Design the motor shaft for a robot's large joints. Datum: the gear's back face z = 0, positive toward the brake. A 25 mm tube passes through the whole length and turns at another speed.

- Wave generator: bore 33 H6, z = -19.5 to -1, pressed on.
- Seal lip: Ø35, z = 0 to 4, grease behind it.
- Ball bearings 35 x 47 x 7: front z = 6.5 to 13.5, pushed toward the brake by a spring; back z = 63.5 to 70.5, its inner ring clamped from behind by the brake's hub.
- Rotor: bore 42, bonded, z = 17 to 51.
- Brake hub: bore 33 H6, from z = 70.5, pressed on; a lip inside it starts at z = 87.

Torque peaks near 9 N m, speed 2,150 rpm. All parts go on from the ends. We use 1,200 a year.

Seats for bearings, seal and press fits on one thin sleeve ask for a steel that hardens: 42CrMo4, turned from tube, hardened, then ground on all seats. The 26 mm bore clears the inner tube by 0.5 mm. At the thinnest place 3.5 mm of wall remain, and 9 N m twist it to only about 2 MPa, so the fits decide the sizes.

The diameters fall toward both ends so that each part slides on: 41.96 mm under the rotor, 35.01 under bearings and seal, 33.06 under the two hubs. The 0.06 mm of interference still grips when bore and seat are both at their loose limits.

The seal does not slide on safely by itself: its lip must climb the step at z = -1, where a chamfer of only 0.2 mm leaves an edge that can nick it. A wider chamfer would take away the wave generator's stop, so the seal goes on over a thin sleeve with a tapered nose, 33.1 mm inside and 35.1 mm outside, which is pushed against the step and drawn off before the wave generator is pressed on. The sleeve is a fitting tool, used again for every shaft, so the model below leaves it out.

A 45 mm collar stops the rotor at z = 17. Shoulders of 38 mm stop the bearings at 13.5 and 63.5. The back journal ends at z = 70, half a millimetre inside its bearing, so the brake hub presses on the ring and not on the shaft. The shaft ends at 86.5, clear of the hub's lip.

The part in CadQuery (millimetres):

```python
"""Rotor shaft large."""

import cadquery as cq

BREAK = 0.4  # edges
SLIP = 0.04  # play of turned pilots and bonded seats
BEARING_FIT = 0.01  # k5 on shafts, N6 in seats

ROTOR_BEARING_WIDTH = 7
SHAFT_SEAL_WIDTH = 4
SEAL_SHOULDER = 1.2
WAVE_SPRING_HEIGHT = 1.3  # of 2 free: it only preloads the floating front bearing
BRAKE_PILOT = 2  # the fixed back bearing stands so far into the brake, which clamps its outer ring; it takes the gear's thrust both ways
TAIL_BEARING_WIDTH = 4
BRAKE_HUB_TOP = 4  # over the brake
TAIL_SHOULDER = 1.5  # under the tail bearing


class LARGE:
    """What the joints of one family share behind the gear."""

    shaft_bore = 26
    hub_seat = 33  # under wave generator and brake hub
    press = 0.06  # its interference: twice the tolerances of an H6 bore and a seat ground to IT5
    bearing = (35, 47)  # bore, outside
    rotor_seat = 42
    cam_length = 18
    stator_front = 11  # above the circular spline; the large windings reach round the front bearing's boss
    stator_length = 46
    end_turn = 6
    back_wall = 10
    brake = (88, 20)  # outside, height

    # heights above the circular spline
    front_spring = SHAFT_SEAL_WIDTH + SEAL_SHOULDER
    front_bearing = front_spring + WAVE_SPRING_HEIGHT
    stack_front = stator_front + end_turn
    stator_back = stator_front + stator_length
    floor = stator_back + 1.5
    back = floor + back_wall
    back_bearing = back + BRAKE_PILOT - ROTOR_BEARING_WIDTH
    brake_top = back + brake[1]
    tail_front = brake_top + BRAKE_HUB_TOP - TAIL_BEARING_WIDTH


def chamfered(corners):
    """(diameter, z) or (diameter, z, chamfer) round a half section, as (radius, z) points."""
    points = []
    for before, here, after in zip([corners[-1], *corners], corners, [*corners[1:], corners[0]]):
        p = cq.Vector(here[0] / 2, here[1])
        if len(here) == 2:
            points.append(p)
        else:
            points += [p + (cq.Vector(q[0] / 2, q[1]) - p).normalized() * here[2] for q in (before, after)]
    return [(p.x, p.y) for p in points]


def rotor_shaft_seats(m):
    """The ground diameters: under the hubs, under bearings and seal, under the rotor."""
    return m.hub_seat + m.press, m.bearing[0] + BEARING_FIT, m.rotor_seat - SLIP


def rotor_shaft_section(m):
    (hub, journal, seat), shoulder, collar = rotor_shaft_seats(m), m.bearing[0] + 3, m.rotor_seat + 3
    start, front, back, end = -1 - m.cam_length, m.front_bearing + ROTOR_BEARING_WIDTH, m.back + BRAKE_PILOT - 0.5, m.tail_front - TAIL_SHOULDER - 0.5
    collar_front = max(m.stack_front - 3, front + 1.5)
    return [(m.shaft_bore, start, BREAK), (hub, start, BREAK), (hub, -1), (journal, -1, 0.2), (journal, front), (shoulder, front), (shoulder, collar_front),
            (collar, collar_front, BREAK), (collar, m.stack_front), (seat, m.stack_front), (seat, m.floor - 2), (shoulder, m.floor - 1), (shoulder, m.back_bearing),
            (journal, m.back_bearing), (journal, back, 0.2), (hub, back), (hub, end, BREAK), (m.shaft_bore, end, BREAK)]


def make_rotor_shaft(m):
    """The seal's lip passes the step behind the wave generator's seat on a fitting sleeve, which comes off before the wave generator goes on."""
    return (
        cq.Workplane("XZ")
        .polyline(chamfered(rotor_shaft_section(m)))
        .close()
        .revolve(360, (0, 0, 0), (0, 1, 0))
    )


result = make_rotor_shaft(LARGE)
```
